The end piece of a claw's finger holds a gripping pad and keeps it upright while the finger swings. Positions in mm from the finger's tip pin, x outwards, z up.

- Tip pin, 5.98 mm, in two flanged bushes of 7 mm outside; finger plates 13.2 mm apart.
- Link pin, 5 mm, at (15.5, 21), fixed in this part. The link is 6 mm thick, 7 over its bush flanges, with a 13 mm wide end. It comes from above and swings 46°.
- Pad: its back has a channel 12.1 mm wide and 2.5 deep, whose floor lies at x −16.5. The pad's axis is at z −20, along x.
- A thumb screw holds the pad from outside: M5 shank 14.5 mm long, under a neck 8 mm across and 10 long. The pad needs 6 mm of thread.
- Forces: 132 N grip, 49 N of payload, up to about 400 N in the link.

Wet, muddy use; 240 a year.

The pad's channel must fit over this part and stop it from turning, so the thickness is 12 mm, which also leaves 0.6 mm to each finger plate. It is milled from 7075-T6 plate, as the fork's prongs are thin.

A 7.2 mm slot, sawn in the upper end, takes the link with its flanges. It reaches 16 mm past the link pin, which clears the link's round end. Two prongs of 2.4 mm remain. The pin is pressed in both and bears at 400 / (2 × 2.4 × 5) = 17 MPa.

The front is a flat face at x −16.5, for the channel's floor. A 5.1 mm hole on the pad's axis runs 8.5 mm back from it to the screw's seat, so 14.5 − 8.5 = 6 mm of thread reach the pad. Behind the seat, a 9 mm counterbore clears the 8 mm neck. The rims are rounded to 1 mm before anodising.

The model, in OpenSCAD:

```openscad
/*
Carrier.

The origin is on the tip pin's axis, at mid-thickness: x outwards, y up (the z of the positions above), z through the thickness.
PIVOT, LINK_PIVOT, TIP, LINK_END, PAD_X, PAD_Z, CARRIER_X and CARRIER_EDGE are measured from the claw's middle and the height of its finger pivots.
*/

$fn = 96;
eps = 0.01;

EDGE_R = 1;  // rounded edges of the claw's plates
SLIP = 0.05;
PIN_PRESS = 0.03;
PIVOT = [65, 0];
LINK_PIVOT = [80.5, 21];
TIP = [91, -130];
LINK_END = TIP + LINK_PIVOT - PIVOT;  // a parallelogram
LINK_T = 6;
CARRIER_T = 12;
SIDE_GAP = 0.6;
PIN_D = 5;
FINGER_PIN_D = 6;
BUSH_WALL = 0.5;
// the pad's back and axis, how far it straddles the carrier, the thumb screw's seat behind the carrier's face
PAD_X = 77;
PAD_Z = -150;
PAD_KEY = 2.5;
THUMB_SEAT = 8.5;
CARRIER_X = PAD_X - PAD_KEY;
CARRIER_EDGE = [
    ["eye", LINK_END.x, LINK_END.y, 8],
    [83, -125, 10],
    [CARRIER_X, -136, 3],
    [CARRIER_X, -162, 1.2],
    [78, -162, 1.2]
];
FORK_DEPTH = 16;
THUMB_SPOT_D = 9;
THUMB_NECK = 10;

// Nodes run anticlockwise: corners [x, y, blend radius] and round eyes ["eye", x, y, radius].
function is_eye(n) = n[0] == "eye";
function spot(n) = is_eye(n) ? [n[1], n[2]] : [n[0], n[1]];
function eye_r(n) = is_eye(n) ? n[3] : 0;
function round_r(n) = is_eye(n) ? n[3] : n[2];

// Angle of the straight edge from node m to node n, tangent to any eye.
function way(m, n) =
    let (d = spot(n) - spot(m))
    atan2(d.y, d.x) - asin((eye_r(n) - eye_r(m)) / norm(d));

// The arc round node n, drawn in by inset.
function bend(before, n, after, inset) =
    let (a = way(before, n),
         b = way(n, after),
         turn = (b - a + 720) % 360,
         u = [cos(a), sin(a)],
         v = [cos(b), sin(b)],
         centre = is_eye(n) ? spot(n) : spot(n) + round_r(n) * (v - u) / cross(u, v),
         r = round_r(n) - inset,
         steps = ceil(turn * $fn / 360))
    [for (i = [0:steps])
        let (t = a - 90 + turn * i / steps)
        centre + r * [cos(t), sin(t)]];

module outline(nodes, inset = 0) {
    count = len(nodes);
    polygon([
        for (i = [0:count - 1])
            each bend(nodes[(i + count - 1) % count], nodes[i], nodes[(i + 1) % count], inset)
    ]);
}

// A convex plate with rounded edges round its top and bottom faces.
module plate(nodes, t, edge) {
    hull()
        for (a = [0:5:90])
            linear_extrude(height = t - 2 * edge * (1 - sin(a)), center = true)
                outline(nodes, edge * (1 - cos(a)));
}

// A hole through the thickness, with a lead-in at both faces.
module drill(at, d, t, lead) {
    translate(at) {
        cylinder(d = d, h = t + 2 * eps, center = true);
        for (side = [0, 1])
            mirror([0, 0, side])
                translate([0, 0, t / 2 - lead])
                    cylinder(r1 = d / 2, r2 = d / 2 + lead + eps, h = lead + eps);
    }
}

ear = LINK_END - TIP;
face = CARRIER_X - TIP.x;
axis = PAD_Z - TIP.y;

difference() {
    translate(-TIP)
        plate(CARRIER_EDGE, CARRIER_T, EDGE_R);

    // the fork for the outer link
    translate(ear)
        rotate(atan2(ear.y, ear.x))
            cube([2 * FORK_DEPTH, 2 * FORK_DEPTH, LINK_T + 2 * SIDE_GAP], center = true);

    drill([0, 0], FINGER_PIN_D + 2 * BUSH_WALL, CARRIER_T, 0.3);
    drill(ear, PIN_D - PIN_PRESS, CARRIER_T, 0.3);

    // the thumb screw's hole and the spot face for its seat
    translate([face - eps, axis, 0])
        rotate([0, 90, 0])
            cylinder(d = 5 + 2 * SLIP, h = THUMB_SEAT + 2 * eps);
    translate([face + THUMB_SEAT, axis, 0])
        rotate([0, 90, 0])
            cylinder(d = THUMB_SPOT_D, h = THUMB_NECK);
}
```
